A shunter's control box holds the radio receiver, controller and safety relay, and has to stay dry in a bay that sees rain and wash water. Its flat top rim measures 500 × 230 mm. A foam gasket 6.5 mm wide lies in a rebate along the rim's inner edge and must be squeezed from 4 to 2.8 mm all round. Fourteen M4 threads, 12 mm deep, surround it: from the box's middle, five on each long side at 0, ±110 and ±220 mm, 111 mm out, and two on each short side at ±55 mm, 246 mm out. A deck sheet lies 45 mm above the rim. Design the closure, 40 a year; it comes off for service.

What could let water in is a lid that bows between its screws. Those stand 110 mm apart along the sides, and soft foam pushes back with only some 0.35 N per millimetre. A flat 3 mm steel sheet bends by about a hundredth of a millimetre over that distance, against a squeeze of 1.2 mm, so it needs no folded edge or ribs.

The lid closes metal to metal on the rim. The rebate's depth then sets the squeeze, and tightening harder can't crush the foam.

I make it 504 × 234 mm, 2 mm over the rim all round, so that water drips off outside the joint. Fourteen holes of 4.5 mm leave M4 screws some play for the welded box's tolerance. S235, laser cut and painted, costs little at 40 a year, when a pressed or moulded lid would need a tool.

The model, in CadQuery:

```python
"""Box lid."""

import cadquery as cq

SIDES = (-1, 1)
CLEAR = {3: 3.4, 4: 4.5, 5: 5.5, 6: 6.6, 8: 9, 10: 11, 12: 13.5, 16: 17.5, 20: 22}  # ISO 273 clearance holes


def corners(x, y, about=(0, 0)):
    return [(about[0] + i * x, about[1] + j * y) for i in SIDES for j in SIDES]


BOX = (500, 230, 110)
BOX_LID_T = 3
BOX_RIM = 15
GASKET = (7, 4)
BOX_LAND = [(size - BOX_RIM + GASKET[0]) / 2 for size in BOX[:2]]
BOX_LID_SCREWS = [*corners(BOX_LAND[0], 55), *[(110 * k, s * BOX_LAND[1]) for k in range(-2, 3) for s in SIDES]]


lid = (
    cq.Workplane("XY")
    .box(BOX[0] + 4, BOX[1] + 4, BOX_LID_T)
    .edges("|Z")
    .fillet(5)
    .faces(">Z")
    .workplane(origin=(0, 0, 0))
    .pushPoints(BOX_LID_SCREWS)
    .hole(CLEAR[4])
)

result = lid
```
